Four of these gears sit in each toy rover, 240,000 a year. Each passes the drive from a 12-tooth nylon pinion to the 76-tooth nylon rim of a wheel. Both are module 0.5 with a 20 degree pressure angle.

Take the idler's axis as datum. The pinion's axis is 9.0 mm to one side and the wheel's 25.0 mm to the other. The idler turns on a fixed 1.5 mm steel pin, between a post 3.3 mm across at its end and a pin head 2.8 mm across; post and head are 2.3 mm apart. The pinion ends 2.1 mm above the post, and the wheel's teeth cover the whole gap.

It runs at about 850 rpm, both ways. If one wheel jams, a tooth sees up to 2.5 N. Expect dust and fluff, and little grease.

The two centre distances leave one answer: 24 teeth, since 0.5 x (12 + 24) / 2 = 9.0 and 0.5 x (24 + 76) / 2 = 25.0 mm. Both mates are nylon, so I mould the idler in acetal. The unlike pair runs with little grease.

It is 2.0 mm wide, which leaves 0.3 mm of end play. With 2.5 N on a tooth, the root stress is about 2.5 / (2 x 0.5 x 0.34) = 7 MPa, low for acetal.

One side is cored out to a 0.8 mm web. That leaves a rim of about 0.9 mm under the teeth and a hub 3.5 mm across, so no thick section sinks and pulls the teeth out of round. The hub keeps the full width, for a long bearing and a face that covers the post's end. The bore is 1.65 mm, 0.15 over the pin, with a lead-in at the post's side.

CAD program (FreeCAD, mm):

```python
"""Idler."""

import math
import FreeCAD as App
import Part
from FreeCAD import Vector

WALL = 0.8  # the web
LEAD_IN = 0.3
MODULE, PRESSURE_ANGLE, THINNING = 0.5, 20, 0.06
IDLER_TEETH = 24
IDLER_W = 2.0
IDLER_RIM_R = 4.5
RUNNING_D = 1.65
POST_D = 3.5


def polar(radius, angle):
    return Vector(radius * math.cos(angle), radius * math.sin(angle), 0)


def bore(d, depth):
    """A cored hole with a lead-in."""
    profile = Part.makePolygon([
        Vector(0, 0, 0),
        Vector(d / 2 + LEAD_IN / 2, 0, 0),
        Vector(d / 2, 0, LEAD_IN),
        Vector(d / 2, 0, depth),
        Vector(0, 0, depth),
        Vector(0, 0, 0),
    ])
    return Part.Face(profile).revolve(Vector(0, 0, 0), Vector(0, 0, 1), 360)


def gear_outline(teeth):
    """Involute teeth, the first on +x."""
    pressure = math.radians(PRESSURE_ANGLE)
    pitch = MODULE * teeth / 2
    base, root, tip = pitch * math.cos(pressure), pitch - 1.25 * MODULE, pitch + MODULE

    def half_angle(radius):
        roll = math.acos(min(1, base / radius))
        return (math.pi * MODULE / 2 - THINNING) / (2 * pitch) + math.tan(pressure) - pressure - math.tan(roll) + roll

    step = 2 * math.pi / teeth
    edges = []
    for k in range(teeth):
        rising = [polar(r, k * step - half_angle(r)) for r in (root, pitch, tip)]
        falling = [polar(r, k * step + half_angle(r)) for r in (tip, pitch, root)]
        edges += [
            Part.Arc(*rising).toShape(),
            Part.makeLine(rising[-1], falling[0]),
            Part.Arc(*falling).toShape(),
            Part.makeLine(falling[-1], polar(root, (k + 1) * step - half_angle(root))),
        ]
    return Part.Face(Part.Wire(edges))


gear = gear_outline(IDLER_TEETH).extrude(Vector(0, 0, IDLER_W))

# cored to a web
core = Part.makeCylinder(IDLER_RIM_R, IDLER_W - WALL)
core = core.cut(Part.makeCylinder(POST_D / 2, IDLER_W - WALL))
gear = gear.cut(core)

gear = gear.cut(bore(RUNNING_D, IDLER_W))

result = gear
Part.show(result)
```
